- Frames a low-profile opening at the front of a server node. The opening holds a perforated cover that is never changed in service, and air must pass.
- Datum: the face where the cover's flange bears (x = 0), the cover's front face (y = 0, rearward positive), the cover's mid-height (z = 0).
- Cover: 0.8 mm thick, 18.42 mm high. Its tongue, 10.2 mm high, runs from x = −78.4 to −71.4. Its flange points forward 10.4 mm, from z = −12.3 to 6.5, with a 3.5 mm hole at y = −5.08, z = −9.
- The next frame has a flat face at x = 0.9.
- Chassis wall at x = −80.75; its outside must stay flush.
- A cross member lies on top at z = 12. Its two M3 screws come down at x = −66.4 and −12.4, y = 7.5.
- A shelf lies below at z = −9.6; ahead of the cover nothing limits the depth.
- 2,000 a year.

The cover stays for life, so it needs no screw. I half-shear a 3.3 mm peg, 0.6 mm high, into the bearing flange. The cover's hole drops over it, and the next frame's face, 0.1 mm from the cover's flange, keeps it there. At the other end a bridge pressed out of the sheet leaves 1 mm for the 0.8 mm tongue.

The frame is 1 mm galvanised steel, turret punched and bent. A window 13.6 mm high opens most of the cover to the air, and 17 notches along the top edge add more. Window and notches run right through their bends, so no hole is left half in a bend to distort.

The top flange carries the cross member. Its two M3 threads are extruded collars, 2.1 mm long in all, about four pitches. A leg folded down the chassis wall takes two flush rivets.

The model, in CadQuery:

```python
"""Left frame, of a low-profile opening. The brief's datum lies at x = -49.6, y = 1, z = 29.2 here."""

import cadquery as cq

T, R = 1, 1  # chassis sheet, inside radius
BEND = T + R
RIVET_HOLE = 2.6
M3 = 3
COLLAR_H = 1.1
WIDTH = 262.7
HALF = WIDTH / 2
INNER = HALF - T
SHELF_Z = 19.6
TIER_Z = 41.2
FLANGE_Y = 14
LOW_L = 79.2
COVER_SCREW_Y = 5.08
LOW_SCREW_Z = -9
LOW_X, LOW_Z = -49.6, 29.2  # where the cover's flange bears
STRAP_L, STRAP_W, STRAP_H, WINDOW_H = 15, 4, 2, 13.6

FRAME_RIVETS = [(9, z) for z in (28.5, 35.5)]
TIE_SCREWS = [(x, 8.5) for x in (-116, -62)]

x, low, high = LOW_X, SHELF_Z + 0.1, TIER_Z - BEND
start = BEND - INNER + 0.5

# long wall with its top flange
frame = (
    cq.Workplane("YZ", origin=(start, 0, 0))
    .moveTo(0, low)
    .lineTo(0, TIER_Z - BEND)
    .tangentArcPoint((BEND, TIER_Z), relative=False)
    .lineTo(FLANGE_Y, TIER_Z)
    .lineTo(FLANGE_Y, TIER_Z - T)
    .lineTo(BEND, TIER_Z - T)
    .tangentArcPoint((T, TIER_Z - BEND), relative=False)
    .lineTo(T, low)
    .close()
    .extrude(x - BEND - 1.2 - start)
)

# bend to the cover's flange
corner = (
    cq.Workplane("XY", origin=(0, 0, low))
    .moveTo(x - 10, T)
    .lineTo(x - BEND, T)
    .tangentArcPoint((x, -R), relative=False)
    .lineTo(x, -4)
    .lineTo(x - T, -4)
    .lineTo(x - T, -R)
    .tangentArcPoint((x - BEND, 0), relative=False)
    .lineTo(x - 10, 0)
    .close()
    .extrude(high - low)
)
plate = (
    cq.Workplane("XY")
    .box(T, 10 - R, TIER_Z - 0.2 - 15.9, centered=False)
    .edges("|X and <Y")
    .fillet(2)
    .translate((x - T, -10, 15.9))
)

# tab riveted to the side wall
tab = (
    cq.Workplane("XZ", origin=(0, FLANGE_Y, 0))
    .moveTo(start + 1, TIER_Z)
    .lineTo(BEND - INNER, TIER_Z)
    .tangentArcPoint((-INNER, TIER_Z - BEND), relative=False)
    .lineTo(-INNER, 25)
    .lineTo(T - INNER, 25)
    .lineTo(T - INNER, TIER_Z - BEND)
    .tangentArcPoint((BEND - INNER, TIER_Z - T), relative=False)
    .lineTo(start + 1, TIER_Z - T)
    .close()
    .extrude(FLANGE_Y - 4)
)
frame = frame.union(corner).union(plate).union(tab)

# Half sheared.
# the node has one low-profile slot; this opening has none
peg = (
    cq.Workplane("YZ", origin=(x, T - COVER_SCREW_Y, LOW_Z + LOW_SCREW_Z))
    .circle(3.3 / 2)
    .extrude(0.6)
)
frame = frame.union(peg).cut(peg.translate((-T, 0, 0)))

# Extruded and tapped M3. In 1 mm sheet the thread is four pitches long.
collars = (
    cq.Workplane("XY", origin=(0, 0, TIER_Z - T))
    .pushPoints(TIE_SCREWS)
    .circle((M3 + T) / 2)
    .extrude(-COLLAR_H)
)
threads = (
    cq.Workplane("XY", origin=(0, 0, TIER_Z))
    .pushPoints(TIE_SCREWS)
    .circle(M3 / 2)
    .extrude(-(T + COLLAR_H))
)
rivets = (
    cq.Workplane("YZ", origin=(-INNER, 0, 0))
    .pushPoints(FRAME_RIVETS)
    .circle(RIVET_HOLE / 2)
    .extrude(T)
)
frame = frame.union(collars).cut(threads).cut(rivets)

# window, and the row of notches along the top bend
window = (
    cq.Workplane("XZ", origin=(0, BEND + 0.5, 0))
    .center(x - 67.3 / 2, LOW_Z)
    .rect(67.3, WINDOW_H)
    .extrude(R + BEND + 0.5)
)
notches = (
    cq.Workplane("XZ", origin=(0, BEND + 0.5, 0))
    .center(x - 7.7 - 8 * 4.25, TIER_Z)
    .rarray(4.25, 1, 17, 1)
    .rect(2.8, 2 * BEND + 0.2)
    .extrude(R + BEND + 0.5)
)
frame = frame.cut(window).cut(notches)

# bridge lanced out of the wall
strap_x = x - LOW_L + 3.9
ramp = [
    (T, LOW_Z - STRAP_L / 2),
    (T + STRAP_H, LOW_Z - STRAP_L / 2 + STRAP_H),
    (T + STRAP_H, LOW_Z + STRAP_L / 2 - STRAP_H),
    (T, LOW_Z + STRAP_L / 2),
]
opening = cq.Workplane("XY", origin=(strap_x, T / 2, LOW_Z)).box(STRAP_W, T, STRAP_L)
strap = (
    cq.Workplane("YZ", origin=(strap_x - STRAP_W / 2, 0, 0))
    .polyline(ramp + [(y - T, z) for y, z in ramp[::-1]])
    .close()
    .extrude(STRAP_W)
)
frame = frame.cut(opening).union(strap)

result = frame
```
